We need 300,000 a year of the link that lifts the middle of a rubber suction disc under a knife sharpener, in a damp kitchen. Measured in mm from the worktop on the disc's axis, a 2.5 steel pin crosses it at z 23 between lever cheeks 5.6 apart, and it slides 7 up through an oblong guide, 7.8 x 5.2, whose 11.4 wide collar starts at z 13.6, with a 0.3 chamfer round the guide's mouth, and must stop it after 7.8. A coil spring, 12 inside and 13.4 outside, stands on it at z 4.8, and the link's lower end lies in the disc's thermoplastic rubber, in a hub 27 across between z 0.5 and 4.8, to which it must bond without glue while it pulls with up to 170 N.

Bonding without glue points to polypropylene, since a suitable thermoplastic rubber fuses to it when moulded round it. Glass fibre adds the stiffness that a loaded eye needs. The net section beside the 2.7 mm hole is about 24 mm², so 170 N gives 7 MPa.

The post is 7.6 x 5 mm, 0.1 mm clear of its guide on each side, and being oblong it can't turn. A groove in each broad face leaves a 2 mm web and evens out the wall. The mould opens along the pin, so its halves form eye and grooves, and one slide forms the foot's underside and holes.

The foot spreads the pull over 24 mm and thickens from 1.4 mm at the rim to 2.2 at its root. Its rim is rounded so as not to cut the rubber, which also keys into eight holes. An 11.4 mm spigot centres the spring and, at z 5.8, meets the collar after 7.8 mm.

CAD program (CadQuery, mm):

```python
"""Stem."""

import cadquery as cq

play = 0.1
edge_break = 0.4
shell_draft = 2
hub_z = 4.8
foot_d, foot_z, foot_t, foot_root, foot_r = 24, 1.8, 1.4, 2.2, 0.6  # the foot thickens from its rounded rim to its root
shoulder_d, spigot_h, foot_draft = 14.4, 1, 4  # the spring's seat and pilot
key_d, key_circle, keys = 2.4, 19.4, 8  # holes that key the rubber to the foot
stem_l, stem_w, stem_r = 7.6, 5, 1  # oblong, so that its eye can only go in across the lever
groove_w, groove_z, stem_web = 3, (7, 19), 2
track_z = 19
collar_d = 11.4
cam_low = 4  # the pin's height above the track on which the lever's cams rest when released
pin_d = 2.5
lead_in = 0.3  # the pin's holes are countersunk
pin_z = track_z + cam_low
stem_z = pin_z + stem_l / 2


def pin_hole(d, end):
    """Along y, with a lead-in at both ends."""
    return (
        cq.Workplane("XY")
        .polyline([
            (0, -end), (d / 2 + lead_in, -end), (d / 2, lead_in - end),
            (d / 2, end - lead_in), (d / 2 + lead_in, end), (0, end),
        ])
        .close()
        .revolve(360, (0, 0), (0, 1))
    )


def stem_post():
    return (
        cq.Workplane("XY", origin=(0, 0, hub_z))
        .rect(stem_l, stem_w)
        .extrude(stem_z - hub_z)
        .edges("|Z")
        .fillet(stem_r)
    )


# Grooved post with a round eye, on a foot whose shoulder and spigot seat the spring
rim, shoulder, spigot, top = foot_d / 2, shoulder_d / 2, collar_d / 2, hub_z + spigot_h
foot = (
    cq.Workplane("XZ")
    .polyline([
        (0, foot_z), (rim, foot_z), (rim, foot_z + foot_t), (shoulder, foot_z + foot_root), (shoulder, hub_z), (spigot, hub_z),
        (spigot - edge_break, top), (0, top),
    ])
    .close()
    .revolve(360, (0, 0), (0, 1))
    .edges("%CIRCLE")
    .filter(lambda e: e.Center().z < hub_z - 0.1)  # the rim's two edges and the shoulder's root
    .fillet(foot_r)
)
key_holes = (
    cq.Workplane("XY", origin=(0, 0, foot_z))
    .polarArray(key_circle / 2, 0, 360, keys)
    .circle(key_d / 2)
    .extrude(hub_z - foot_z, taper=foot_draft)
)
post_root = cq.selectors.BoxSelector(
    (-stem_l / 2 - 0.1, -stem_w / 2 - 0.1, top - 0.1),
    (stem_l / 2 + 0.1, stem_w / 2 + 0.1, top + 0.1),
    boundingbox=True,
)
stem = foot.cut(key_holes).union(stem_post()).edges(post_root).fillet(edge_break)

# All that lies outside the eye's round top
eye = (
    cq.Workplane("XZ", origin=(0, 0, pin_z))
    .moveTo(-stem_l, 0)
    .lineTo(-stem_l / 2, 0)
    .threePointArc((0, stem_l / 2), (stem_l / 2, 0))
    .lineTo(stem_l, 0)
    .lineTo(stem_l, stem_l)
    .lineTo(-stem_l, stem_l)
    .close()
    .extrude(stem_w, both=True)
)
groove = (
    cq.Workplane("XZ", origin=(0, -stem_web / 2, sum(groove_z) / 2))
    .slot2D(groove_z[1] - groove_z[0], groove_w, 90)
    .extrude(stem_w, taper=-shell_draft)
)
stem = (
    stem.cut(eye)
    .cut(pin_hole(pin_d + 2 * play, stem_w / 2).translate((0, 0, pin_z)))
    .cut(groove)
    .cut(groove.mirror("XZ"))
)

result = stem
```
